- Adds weight over the front caster of a floor robot, so that a full water tank at the rear can't lift it.
- Datum: robot's centre on the floor, x right, y forward, z up. The wheel axle is at y 0.
- Four identical pieces lie in one stack. Together they must give at least 300 N mm about the axle.
- The stack stands on a housing and two bosses, all with their tops at z 35. The bosses are at (±22, 110) and take 2.9 mm thread-forming screws.
- The caster's socket, 9.4 mm across, rises into the stack at (0, 132) to z 44.6.
- Room: x ±30, y 97 to 155, below z 48, where leads cross.
- Indoors, with damp air.
- 1,200,000 a year.

The moment asks for dense, cheap material as far forward as the room allows. Steel sheet does it, and its zinc coat deals with damp air. A single 12 mm block would be hard to blank. A 3 mm plate is punched and blanked in one stroke, and four make up the height.

Each plate is 58 x 50 mm, centred at y 128. Less its holes it has 2,783 mm², so it weighs 2,783 × 3 × 0.00785 = 65.5 g. Four weigh 262 g and give 2.57 N × 128 mm = 329 N mm.

The 10 mm hole clears the caster's socket by 0.3 mm all round. The two screw holes are 3.3 mm, wider than the sheet is thick, which spares the punches. The outline is the same left and right, so a plate can go in either face up. Corners have a 5 mm radius.

CAD program (build123d, mm):

```python
"""Counterweight: one plate, with x and y from the robot's centre, but z from its own underside; the lowest plate lies at z 35 in the robot."""

from build123d import *

SIDES = (1, -1)  # right, left
DRAFT = 0.6
CLEAR = 3.2
WEIGHT = (58, 50, 3)
WEIGHT_Y = 128
WEIGHT_SCREW = (22, 110)
CASTER_Y = 132


def disc(at, d):
    return Face(Wire.make_circle(d / 2, Plane((at[0], at[1], 0))))


def discs(places, d):
    return [disc(at, d) for at in places]


def polygon(points):
    """A face through (x, y) or (x, y, corner radius)."""
    area = sum(a[0] * b[1] - a[1] * b[0] for a, b in zip(points, [*points[1:], points[0]]))
    face = Face(Wire.make_polygon([p[:2] for p in (points if area > 0 else points[::-1])]))
    for x, y, r in (p for p in points if len(p) > 2 and p[2]):
        face = face.fillet_2d(r, [face.vertices().sort_by_distance((x, y, 0))[0]])
    return face


def rect(x0, x1, y0, y1, r=0):
    return polygon([(x0, y0, r), (x1, y0, r), (x1, y1, r), (x0, y1, r)])


def patch(at, w, h, r=0, turn=0):
    return Pos(at[0], at[1]) * Rot(0, 0, turn) * rect(-w / 2, w / 2, -h / 2, h / 2, r)


def prisms(outline, start, end, draft=DRAFT, on=Plane.XY, r=0):
    """Solids that have the outline at start and narrow toward end by the draft; r rounds their edges at end."""
    way, solids = on.z_dir * (end - start), []
    for face in [f for o in (outline if isinstance(outline, list) else [outline]) for f in o.faces()]:
        solid = Solid.extrude(on.offset(start) * face, way)
        walls = [f for f in solid.faces() if abs(f.normal_at().dot(on.z_dir)) < 0.5]
        solid = solid.draft(walls, Plane(on.offset(start).origin, z_dir=way), draft) if draft else solid
        solids.append(solid.fillet(r, solid.faces().sort_by(Axis(on.origin, way))[-1].edges()) if r else solid)
    return solids


def grow(outline, start, end, draft=DRAFT, on=Plane.XY, r=0):
    """Extrudes a wall, rib or boss, narrowing from start to end."""
    add(prisms(outline, start, end, draft, on, r))


def pairs(places):
    return [(s * x, y) for s in SIDES for x, y in places]


def sheet(outline, thickness):
    with BuildPart() as cut:
        grow(outline, 0, thickness, 0)
    return cut.part


length, width, thickness = WEIGHT

result = sheet(patch((0, WEIGHT_Y), length, width, 5) - discs(pairs([WEIGHT_SCREW]), CLEAR + 0.1) - disc((0, CASTER_Y), 10), thickness)
```
